The operator's controls on a low AGV sit on this upright panel. It stands on a ledge between side walls 354 mm apart, under a lid 96 mm above the ledge. M4 screws come through each wall 18 mm behind the panel's face, 22 and 75 mm above the ledge. A scanner 68 mm wide looks out through the middle, from 33 to 90 mm up, and is fitted from above. The panel holds seven 22 mm devices with bezels of 29 or 30 mm, one of them an emergency stop on a 52 mm disc, and five 16 mm devices, four of them in guards 19.8 mm wide. Someone may hit the stop with 100 N. It's indoor work, 300 panels a year.

Twelve round holes and two screwed ends suit laser-cut sheet: 2 mm DC01, powder-coated, with a 28 mm flange folded back at each end. The flanges hold clinched M4 nuts, so the screws enter from outside. At 353 mm wide it leaves 0.5 mm a side for shims.

A slot 69 mm wide, open at the top, lets the scanner drop in. Only 32 mm of sheet remains below it. The stop sits at the far left, 44.5 mm from the panel's end, so a 100 N blow bends that strip with 2.7 N m: 125 MPa, even if the ends count as hinges.

Six of the 22 mm holes fill the left side in two rows. The seventh and the 16 mm ones go right of the scanner, the guarded four at 20.2 mm pitch, so the guards just clear each other.

The part in CadQuery (millimetres):

```python
"""Front panel."""

import cadquery as cq

SHEET = 2
WALL = 3
WIDTH = 360
HALF = WIDTH / 2
INNER = HALF - WALL
SHELF_Z = 155
PANEL_Y = 95
PANEL_Z = (SHELF_Z - SHEET, 248.5)
PANEL_FLANGE, PANEL_GAP, PANEL_SCREWS = 28, 0.5, [(113, 175), (113, 228)]  # shims fill the gap to each wall
BIG_HOLE, SMALL_HOLE = 22.3, 16.2  # IEC 60947-5-1 panel holes
UPPER_ROW, MIDDLE_ROW, LOWER_ROW = 224, 207, 176
COLUMNS = (-132, -91, -56)
STOP_AT, KEY_AT = (COLUMNS[0], 222), (COLUMNS[0], LOWER_ROW)
LAMP_AT, BUZZER_AT = (COLUMNS[1], UPPER_ROW), (COLUMNS[2], UPPER_ROW)
BUTTONS_AT = [(COLUMNS[1], LOWER_ROW), (COLUMNS[2], LOWER_ROW), (59, MIDDLE_ROW)]  # start, halt, reset
MODE_AT = (95, MIDDLE_ROW)
ROUTES_AT = [(44.5 + 20.2 * k, LOWER_ROW) for k in range(4)]
SCANNER_W = 68
SCANNER_Z = (186, 243)


def behind(y0, points):
    """The points as seen from an origin at y0."""
    return [(x, y - y0) for x, y in points]


def channel(half_width, y0, y1, height, radius):
    """A block with its two front upright edges rounded."""
    return (
        cq.Workplane("XY")
        .box(2 * half_width, y1 - y0, height, centered=(True, False, False))
        .edges("|Z and <Y")
        .fillet(radius)
        .translate((0, y0, 0))
    )


CLINCH_HOLE = {3: 4.2, 4: 5.4, 5: 6.4, 6: 8.7}

foot, high, side = PANEL_Z[0], PANEL_Z[1] - PANEL_Z[0], INNER - PANEL_GAP

panel = channel(side, 0, PANEL_FLANGE, high, 2 * SHEET).cut(
    channel(side - SHEET, SHEET, PANEL_FLANGE, high, SHEET)
)

big_holes = (
    cq.Workplane("XZ")
    .pushPoints(behind(foot, [STOP_AT, KEY_AT, LAMP_AT, BUZZER_AT, *BUTTONS_AT]))
    .circle(BIG_HOLE / 2)
    .extrude(-SHEET)
)
small_holes = (
    cq.Workplane("XZ")
    .pushPoints(behind(foot, [MODE_AT, *ROUTES_AT]))
    .circle(SMALL_HOLE / 2)
    .extrude(-SHEET)
)

scanner_foot = SCANNER_Z[0] - foot - 1
scanner = (
    cq.Workplane("XY")
    .box(SCANNER_W + 1, SHEET, high + 10 - scanner_foot, centered=(True, False, False))
    .edges("|Y")
    .fillet(1)
    .translate((0, 0, scanner_foot))
)

screw_holes = (
    cq.Workplane("YZ")
    .pushPoints([(y - PANEL_Y, z - foot) for y, z in PANEL_SCREWS])
    .circle(CLINCH_HOLE[4] / 2)
    .extrude(side + 1, both=True)
)

result = panel.cut(big_holes).cut(small_holes).cut(scanner).cut(screw_holes)
```
